- Seals a terminal box against the cast pad of a motor frame, so that splashed coolant can't run behind the box to the leads.
- Datum: centre of the box's back, mm, sideways and up. The back is flat over 62 × 62. The pad is about 66 wide and runs from 30 above to 48 below; pockets in it leave a rim 3 to 4.5 wide at the top and sides, and a web across it from 29 to 32 below.
- Seven round bosses, 8 across, stand on the pad at (±22, 19), (±22, −22), (±7, −4) and (−9, −22). The box is screwed down on them, which leaves 1.6 between pad and box.
- The motor's leads pass through a 16 mm hole at (0, 18), and there through a rubber grommet in the box, whose flange, 16 across, stands 2 behind the box's back.
- Water-based coolant and oil, up to 70 °C; 3,000 a year.

The gap is fixed at 1.6 mm by the bosses, so the thickness decides the squeeze: a 2 mm sheet is pressed by a fifth, enough to fill a cast surface without bowing a thin box. Nitrile withstands both coolant and oil.

The outline is 66 × 62 mm, flush with the top of the pad, and covers the rim round the pockets. Seven holes of 9 mm clear the bosses by 0.5 mm all round, so no rubber gets caught between boss and box and spoils the metal stop. A 17 mm hole clears the flange of the leads' grommet by 0.5 mm all round. At least 4 mm of rubber is left between neighbouring holes, so the sheet can be handled without tearing.

Everything is flat and cut through, which makes it one stroke of a cutting die. The bosses also locate the gasket during assembly, and no glue is needed.

The model, in build123d:

```python
"""Pad gasket."""

from build123d import *

FRAME_TOP = 470
PAD_W = 67
LEAD_Z = 458
PAD_BOSS_D = 8  # the screws in the box bear on these, beside the gasket
BOX_Z = 440
PAD_GASKET_T = 2
PAD_GASKET_H = 62
PAD_GASKET_HOLE = 17
BOARD_Y = -4
STUD_PITCH = 14
BOX_SCREWS, EARTH_AT = [(x, y) for y in (19, -22) for x in (-22, 22)], (-9, -22)
BOARD_SCREWS = [(s * STUD_PITCH / 2, BOARD_Y) for s in (-1, 1)]
PAD_HOLES = [*BOX_SCREWS, *BOARD_SCREWS, EARTH_AT]

with BuildPart() as gasket:
    with BuildSketch():
        with Locations((0, FRAME_TOP - BOX_Z)):
            RectangleRounded(PAD_W - 1, PAD_GASKET_H, 4, align=(Align.CENTER, Align.MAX))
        with Locations(*PAD_HOLES):
            Circle(PAD_BOSS_D / 2 + 0.5, mode=Mode.SUBTRACT)
        with Locations((0, LEAD_Z - BOX_Z)):
            Circle(PAD_GASKET_HOLE / 2, mode=Mode.SUBTRACT)
    extrude(amount=PAD_GASKET_T)

result = gasket.part
```
